- Goes behind a small connector panel on a robot's forearm cover and keeps coolant mist out (IP54).
- Panel: aluminium, 66 x 20 mm, corner radius 6, 3 thick. Datum: u along its length from the middle, v across, with the long edges at v -10.5 and 9.5.
- Two M12 sockets pass through at (12, 0) and (-15, 0); the cover's holes for them are 13 mm.
- Three tapping screws at (28, 2), (-2.5, 2) and (-28, 2) go into the nylon cover. Round each, a 5.5 mm foot of the cover holds the panel 2 mm off.
- The screws may only be tightened lightly.
- 150 a year.

Light screws in nylon can't press solid rubber, so the seal is closed-cell foam, 3 mm thick, which the cover's feet let the panel squeeze to 2 mm.

A strip round the edge, as on a larger cover, doesn't fit here. The panel is 20 mm wide, and two 5 mm strips would leave 10 mm for 13 mm socket holes. The gasket therefore covers the panel's whole face and has its outline.

The two 13 mm holes leave 3 mm of foam to the nearer long edge. Three 5.9 mm holes pass the feet with 0.4 mm to spare; at the ends 2 mm remain outside them, the narrowest place.

It is cut by laser from sheet in one pass.

The model, in CadQuery:

```python
"""Panel gasket."""

import cadquery as cq

SEAM = 0.4
FOAM_SHEET = 3

SOCKET_THREAD = 12
PANEL_HALF = 33
PANEL_SOCKETS, PANEL_SCREWS = [(12, 0), (-15, 0)], [(28, 2), (-2.5, 2), (-28, 2)]
PANEL_BOTTOM, PANEL_TOP, PANEL_CORNER = -10.5, 9.5, 6
PANEL_FOOT = 5.5

seal = (
    cq.Workplane("XY")
    .center(0, (PANEL_BOTTOM + PANEL_TOP) / 2)
    .rect(2 * PANEL_HALF, PANEL_TOP - PANEL_BOTTOM)
    .extrude(FOAM_SHEET)
    .edges("|Z")
    .fillet(PANEL_CORNER)
    .faces(">Z")
    .workplane(origin=(0, 0, 0))
    .pushPoints(PANEL_SOCKETS)
    .hole(SOCKET_THREAD + 1)
    .faces(">Z")
    .workplane(origin=(0, 0, 0))
    .pushPoints(PANEL_SCREWS)
    .hole(PANEL_FOOT + SEAM)
)

result = seal
```
